Upright of a palletizing robot, 150 a year. Heights are from the floor: it stands on a flange at 293 mm and ends under a plate at 2,820.

Front: two rail pads reach 100 to 170 mm either side of the middle, with thirty M8 each at ±122, 475 to 2,795. A 16 mm service pin enters at +62, every 180 mm from 784 to 2,404. Switch plates (two M5 each) sit at 697 and 2,583, their M16 glands at 557 and 2,723, and a tray (three M6) at 318.

Right: two 50 mm cable exits at 1,812 and 1,877, an M6 earth screw, and a chain anchor (four M6) about 1,693. Both sides: six M4 for guides, 405 to 2,755. Back: hand access at 400.

Bending reaches 10 kN·m, twist 6 kN·m in a crash. Under 1.9 kN·m, a carriage at 2,540 may tilt 0.2 mrad.

Stiffness and the rail pads set the section, not strength. A 370 mm square tube with 6 mm walls has about 1.90 × 10⁸ mm⁴, so 1.9 kN·m tilts the carriage by 0.107 mrad. At 10 kN·m the bending stress is only about 10 MPa.

The pads end 170 mm from the middle. The tube's flat runs to 173 mm before its 12 mm corner, so the pads find a full seat and their load goes into the side walls instead of bending the front.

S355 square tube is rolled to order, as 370 mm isn't a stock size, and sawn to 2,527 mm. That saves the long seam welds of a box made from plate. The rail pads are still welded on along the front, which bows it, so the column is stress-relieved and pressed straight to 1 mm before they are milled; their stock would clean up with a bow of 4 mm. The 6 mm wall takes the light M4 to M6 fittings directly in tapped holes. Ten 17 mm holes give the service pin half a millimetre of room all round. A 120 mm hand hole in the back, with four M5 for its cover, lets a fitter lead the cables up.

CAD program (CadQuery, mm):

```python
"""Column. Its foot is z = 0, 293 over the floor; the front looks to -Y and the right side to +X."""

import math
import cadquery as cq


def circle_of(d, count, start=0):
    """Points of a bolt circle."""
    turns = [math.radians(start + 360 * k / count) for k in range(count)]
    return [(d / 2 * math.cos(a), d / 2 * math.sin(a)) for a in turns]


def corners(dx, dy, x=0, y=0):
    """Four points, dx by dy apart, about x, y."""
    return [(x + i * dx / 2, y + j * dy / 2) for i, j in ((1, 1), (-1, 1), (-1, -1), (1, -1))]


def row(pitch, count):
    """Even steps about 0."""
    return [(k - (count - 1) / 2) * pitch for k in range(count)]


LIFT_DOWN, LIFT_UP, OVERTRAVEL = 1090, 810, 50  # buffer to buffer; the working stroke of 1800 ends one overtravel short of each
DECK_Z = 192
DECK_SEAT = 18
SEAT_Z = DECK_Z + DECK_SEAT
RING_H = 56
GLAND_M = 16
DRIVE_PLATE_T = 4
FLANGE_T = 25
FLANGE_SKIM = 2
FLANGE_Z = SEAT_Z + RING_H + DRIVE_PLATE_T - FLANGE_SKIM
COLUMN_W, COLUMN_T, TUBE_R = 370, 6, 12
COLUMN_Z, COLUMN_TOP = FLANGE_Z + FLANGE_T, 2820
FACE = COLUMN_W / 2
CABLE_HOLE = 50
EXITS = [(-105, 1812), (-105, 1877)]  # y and height over the floor, in the column's right side
HAND_HOLE = dict(d=120, z=400, screws=corners(130, 130))  # in the column's back, to lead the harness from the sleeve up the column
LOCK = dict(x=62, z=84, wall_d=17, steps=range(-6, 4), pitch=180)  # a 16 mm service pin locks the carriage to the column before the lift motor comes off
GUIDE = dict(t=1.5, z=1580, at=30, screws=row(470, 6))
BELLOWS_Z = 340
TRAY = dict(at=22, screws=row(120, 3))
RAIL = dict(z=1635, x=122, screws=row(80, 30))  # size 35 profile rail
SWITCH_X = 60
SWITCH_LEAD = OVERTRAVEL - 3  # the dog reaches a switch this far before the carriage meets the buffers, and covers it from there on; slots set it
SWITCH_SLOTS = [(0, -36), (0, 36)]
SWITCH_GLAND_X, SWITCH_GLAND_BEYOND = 52, 140
DOG = (20, 80, 38)
CARRIAGE_Z = 1780
CHAIN = dict(pitch=57, h=70, bend=20, y=-482, z=1750, fixed=8, moving=10)
CHAIN_ANCHOR = dict(screws=corners(20, 40, 44))
COLUMN_EARTH = (-20, EXITS[0][1])


def facing(origin, normal, x_dir):
    return cq.Plane(origin=origin, xDir=x_dir, normal=normal)


def holes(body, plane, points, d, depth):
    """Holes into the face that plane lies on; at a screw's own diameter they are tapped through."""
    return body.cut(cq.Workplane(plane).pushPoints(points).circle(d / 2).extrude(-depth))


def chain_pins():
    """y, z of each pin, from the fixed end to the moving end, and the heading of the link that follows it."""
    bend = CHAIN["bend"]
    turns = [-90] * CHAIN["fixed"] + [-90 - bend * (k + 0.5) for k in range(180 // bend)] + [-270] * CHAIN["moving"]
    pins = [(CHAIN["y"], CHAIN["z"], -270)]
    for a in reversed(turns):
        dy, dz = circle_of(2 * CHAIN["pitch"], 1, a)[0]
        pins = [(pins[0][0] - dy, pins[0][1] - dz, a)] + pins
    return pins


CHAIN_PINS = chain_pins()
ANCHOR_Y, ANCHOR_Z = CHAIN_PINS[0][0] + CHAIN["h"] / 2, CHAIN_PINS[0][1] + CHAIN["pitch"]
SWITCH_Z = [CARRIAGE_Z + side * (travel + DOG[1] / 2 - SWITCH_LEAD) for side, travel in ((-1, LIFT_DOWN), (1, LIFT_UP))]
SWITCH_GLANDS = [(SWITCH_GLAND_X, z + side * SWITCH_GLAND_BEYOND) for side, z in zip((-1, 1), SWITCH_Z)]
COLUMN_FRONT = facing((0, -FACE, -COLUMN_Z), (0, -1, 0), (1, 0, 0))  # points are (x, height over the floor)
COLUMN_RIGHT = facing((FACE, 0, -COLUMN_Z), (1, 0, 0), (0, 1, 0))  # (y, height)
COLUMN_LEFT = facing((-FACE, 0, -COLUMN_Z), (-1, 0, 0), (0, -1, 0))  # (-y, height)
COLUMN_BACK = facing((0, FACE, HAND_HOLE["z"] - COLUMN_Z), (0, 1, 0), (-1, 0, 0))  # about the hand hole
GUIDE_Y = GUIDE["at"] - FACE - GUIDE["t"]
COLUMN_HOLES = [  # face, points, diameter
    (COLUMN_RIGHT, EXITS, CABLE_HOLE),
    (COLUMN_RIGHT, [(GUIDE_Y, GUIDE["z"] + z) for z in GUIDE["screws"]], 4),
    (COLUMN_LEFT, [(-GUIDE_Y, GUIDE["z"] + z) for z in GUIDE["screws"]], 4),
    (COLUMN_RIGHT, [(ANCHOR_Y + y, ANCHOR_Z + z) for y, z in CHAIN_ANCHOR["screws"]], 6),
    (COLUMN_FRONT, [(x, BELLOWS_Z - TRAY["at"]) for x in TRAY["screws"]], 6),
    (COLUMN_FRONT, [(SWITCH_X + x, z + v) for z in SWITCH_Z for x, v in SWITCH_SLOTS], 5),
    (COLUMN_FRONT, [(side * RAIL["x"], RAIL["z"] + z) for side in (-1, 1) for z in RAIL["screws"]], 8),  # tapped in one with the rail pads
    (COLUMN_RIGHT, [COLUMN_EARTH], 6),
    (COLUMN_FRONT, [(LOCK["x"], CARRIAGE_Z + LOCK["z"] + k * LOCK["pitch"]) for k in LOCK["steps"]], LOCK["wall_d"]),
    (COLUMN_BACK, HAND_HOLE["screws"], 5),
]

bore = (
    cq.Workplane("XY")
    .rect(COLUMN_W - 2 * COLUMN_T, COLUMN_W - 2 * COLUMN_T)
    .extrude(COLUMN_TOP - COLUMN_Z)
    .edges("|Z")
    .fillet(TUBE_R - COLUMN_T)
)
column = (
    cq.Workplane("XY")
    .rect(COLUMN_W, COLUMN_W)
    .extrude(COLUMN_TOP - COLUMN_Z)
    .edges("|Z")
    .fillet(TUBE_R)
    .cut(bore)
)
for wall, points, d in COLUMN_HOLES:
    column = holes(column, wall, points, d, COLUMN_T)
column = holes(column, COLUMN_FRONT, SWITCH_GLANDS, GLAND_M, COLUMN_T)
column = holes(column, COLUMN_BACK, [(0, 0)], HAND_HOLE["d"], COLUMN_T)

result = column
```
